Two steel dowels fix the angle between a welding table's flange and the hub below it. The flange carries welding current and the hub must not, so each dowel needs an insulator.

- The dowels are 12 mm in diameter, of unhardened steel, fixed in the hub on a 212 mm circle.
- Above the hub's face lies a 5 mm insulating disc with 18.5 mm holes, then the flange, 12 mm thick there, with 18 mm holes.
- Each dowel ends 1 mm below the flange's upper face, with a 1.2 mm chamfer. An insulating ring lies on that face.
- The insulator stays in the flange when the flange is lifted off, and must not hold it off the disc.
- Worst load: 2,450 Nm in an emergency stop, taken by the two dowels alone.
- No play that shows in the table's angle.
- Welding voltage, dry, up to 40 °C.
- 120 a year.

An insulator that is also squeezed by a dowel needs to be stiff, so I turn it from phenolic laminate rod rather than a softer plastic.

In the worst stop each dowel takes 2,450 / (2 x 0.106) = 11.6 kN. Below its chamfer it bears on 9.8 mm of sleeve within the flange, so the pressure is 11,600 / (12 x 9.8) = 99 MPa. Laminate stands about 150 MPa.

Unhardened dowels do not stand this stop. The force acts 5 + 9.8 / 2 = 9.9 mm above the hub and bends each dowel, whose section modulus is 170 mm³, with 11,600 x 9.9 / 170 = 676 MPa; unhardened steel yields at about 400 MPa. So I ask the hub's designer for through-hardened 12 mm dowels (ISO 8734, type A) in their place, which yield only above 1,200 MPa. They are of the same size, and the sleeve is drawn to fit them.

The outside is 18.06 mm, a press fit in the 18 mm hole, so the sleeve stays with the flange. Pressing closes the 12.05 mm bore by about as much, down to the dowel's size, and takes out the play. The wall is 3 mm thick.

The sleeve is 16.7 mm long: flush with the flange's upper face, through the disc, and 0.3 mm short of the hub. It covers the dowel along the whole flange but never carries the clamping force. Half-millimetre chamfers lead in both the hole and the dowel.

The part in CadQuery (millimetres):

```python
"""Dowel sleeve. z = 0 is the flange's upper face; the sleeve reaches down from it toward the hub."""

import cadquery as cq

DOWEL_D = 12
DISC_T = 5
FLANGE_FLOOR = 12
SLEEVE_OD = 18

ri, ro, h = (DOWEL_D + 0.05) / 2, (SLEEVE_OD + 0.06) / 2, DISC_T + FLANGE_FLOOR - 0.3

result = (
    cq.Workplane("XY")
    .circle(ro)
    .circle(ri)
    .extrude(-h)
    .faces("<Z or >Z")
    .edges()
    .chamfer(0.5)
)
```
